The open front of a control cabinet needs a rim that stiffens it and carries the door's seal. The cabinet is 470 mm wide and 320 mm high, of 1.5 mm sheet, and the rim closes its front edges flush all round. A sealing bar 3 mm thick will be welded onto the rim's face, its middle 17 mm in from the outer edges. The door's lock sits at mid-height on the left, and its tongue turns in behind the rim, to 21 mm from the outer edge. Through the opening a fitter passes a motor starter on a plate of 290 x 170 mm, 95 mm deep, and then needs room for both hands to wire it. It stands outdoors and is hosed down. There is one per machine, 300 a year.

A rim made of four strips would have four joints to weld and grind flat, just where the seal must be even. One laser cut frame has none. The piece cut out of the middle is large enough to make smaller parts from.

It is 470 x 320 mm outside, to meet the cabinet's edges, and of the same 1.5 mm DC01, so the two weld together without burning the thinner one. The rim is 30 mm wide. The sealing bar covers it from 15.5 to 18.5 mm, which leaves 11.5 mm inside the bar for a weld. Behind, the lock's tongue catches the inner 9 mm of the rim, so the rim can't be made much narrower.

That gives an opening of 410 x 260 mm. The starter's plate passes with 120 mm to spare in width and 90 mm in height. The inner corners have a 3 mm radius, so that no sharp notch starts a crack.

CAD program (CadQuery, mm):

```python
"""Cabinet front."""

import cadquery as cq

CABINET_L = 470
CABINET_D = 192
CABINET_H = 320
CABINET_T = 1.5
CABINET_LIP = 30
y = -CABINET_D
inset = 0
width = CABINET_LIP
depth = CABINET_T

plane = cq.Workplane("XZ", origin=(CABINET_L / 2, y, CABINET_H / 2))

opening = (
    plane.rect(CABINET_L - 2 * (inset + width), CABINET_H - 2 * (inset + width))
    .extrude(-depth)
    .edges("|Y")
    .fillet(3)
)

frame = (
    plane.rect(CABINET_L - 2 * inset, CABINET_H - 2 * inset)
    .extrude(-depth)
    .cut(opening)
)

result = frame
```
